Design the clockwise propeller (seen from above) for a toy quadcopter that uses two of them, 400,000 a year. Take the motor's front face as datum, z up, mm.

The shaft is 0.8 in diameter and ends at z 5.0. The motor's holder, 8.8 across, reaches z 1.0 and must never be touched. The propeller turns in a duct of 45 whose middle is at z 3.3.

At full throttle the motor gives 0.7 mN·m at 30,000 rpm. We need 11.5 g of lift to hover and about 16 g with a tired battery. It will hit curtains and fingers, and parents must be able to pull it off and press on a new one by hand.

Injection-moulded PP suits a blade that gets hit: it flexes where a brittle plastic would chip. Two blades reach a radius of 20.2, which leaves 2.3 to the duct. Their pitch falls from 33° at radius 6 to 16° near the tip, because the tip moves faster, 63 m/s at 30,000 rpm. The chord is widest at radius 12, with 7.1 in plan. The trailing edge is 0.3 thick and the rear of the section is full, so that the plastic fills it.

The hub sets its own height. Its bore is blind, 3.3 deep, and bottoms on the shaft's end, which keeps the underside at z 1.7, 0.7 above the holder. Only the last 1.7 of the bore is tight, at 0.75 on the 0.8 shaft; the rest is 0.82 and guides it on. Held to ±0.03, the bore always grips by 0.02 to 0.08, yet fingers can pull it off.

The model, in CadQuery:

```python
"""Propeller A, the clockwise one. Its origin is on the shaft's axis in the blade plane, 3.5 above the motor's front face; MOTOR_Z and PROP_Z count from the floor under the quadcopter."""

import math
import cadquery as cq

MOTOR_Z = 22.7  # front face of the motors
PROP_Z = 26.2  # blade plane
CLOCKWISE = -1  # seen from above
HUB_D, HUB_ABOVE, HUB_UNDER, HUB_DISH_D, HUB_DISH, HUB_PIP_D = 3.8, 2.9, 1.8, 2, 0.6, 0.8
BORE_D = 0.75  # blind: it bottoms on the shaft and keeps the hub 0.7 off the holder
BORE_GRIP_L, BORE_GUIDE_D = 1.7, 0.82  # only the bore's end is tight, so that fingers can change a propeller
BLADE = [(1.2, 2.6, 22, 1.3), (3, 3.8, 30, 1.2), (6, 5.8, 33, 1.1), (9, 6.9, 29, 1), (12, 7.1, 24, 0.95), (15, 6.6, 20, 0.9), (17.5, 5.6, 18, 0.9), (19.2, 4.2, 16, 0.85),
         (20, 2.5, 15, 0.8), (20.2, 1.2, 15, 0.7)]  # radius, chord in plan, pitch angle, height of the section
BLADE_BACK, BLADE_FACE = [(0, 0.7), (0.8, 1.2)], [(0, -0.4), (0.5, -0.2)]  # Bezier points in shares of chord and height: a round nose, and a rear full enough to fill
TRAILING_EDGE = 0.3
SHAFT_OUT = 5


def blade_chord(radius, chord, angle, hand):
    """Leading and trailing edge of one blade section."""
    return [cq.Vector(radius, hand * way * chord / 2, way * chord / 2 * math.tan(math.radians(angle))) for way in (1, -1)]


def blade_section(radius, chord, angle, height, hand):
    lead, trail = blade_chord(radius, chord, angle, hand)
    ends = [trail + cq.Vector(0, 0, way * TRAILING_EDGE / 2) for way in (1, -1)]
    back, face = [
        cq.Edge.makeBezier([lead, *[lead + (trail - lead) * along + cq.Vector(0, 0, up * height) for along, up in points], end])
        for points, end in zip((BLADE_BACK, BLADE_FACE), ends)
    ]
    return cq.Wire.assembleEdges([back, cq.Edge.makeLine(*ends), face])


hand = CLOCKWISE

bore = MOTOR_Z + SHAFT_OUT - PROP_Z
prop = (
    cq.Workplane("XY", origin=(0, 0, -HUB_UNDER))
    .circle(HUB_D / 2)
    .extrude(HUB_UNDER + HUB_ABOVE)
    .faces(">Z")
    .edges()
    .fillet(0.5)
)

blade = cq.Workplane(obj=cq.Solid.makeLoft([blade_section(*station, hand) for station in BLADE]))
prop = prop.union(blade).union(blade.rotate((0, 0, 0), (0, 0, 1), 180))

dish = (
    cq.Workplane("XY", origin=(0, 0, HUB_ABOVE))
    .circle(HUB_DISH_D / 2)
    .circle(HUB_PIP_D / 2)
    .extrude(-HUB_DISH)
)
prop = prop.cut(dish)

# bore, with its lead-in
guide_r, step = BORE_GUIDE_D / 2, bore - BORE_GRIP_L
shaft_hole = (
    cq.Workplane("XZ")
    .polyline([(0, -HUB_UNDER), (guide_r + 0.3, -HUB_UNDER), (guide_r, 0.3 - HUB_UNDER), (guide_r, step - 0.1), (BORE_D / 2, step), (BORE_D / 2, bore), (0, bore)])
    .close()
    .revolve(360, (0, 0), (0, 1))
)

result = prop.cut(shaft_hole)
```
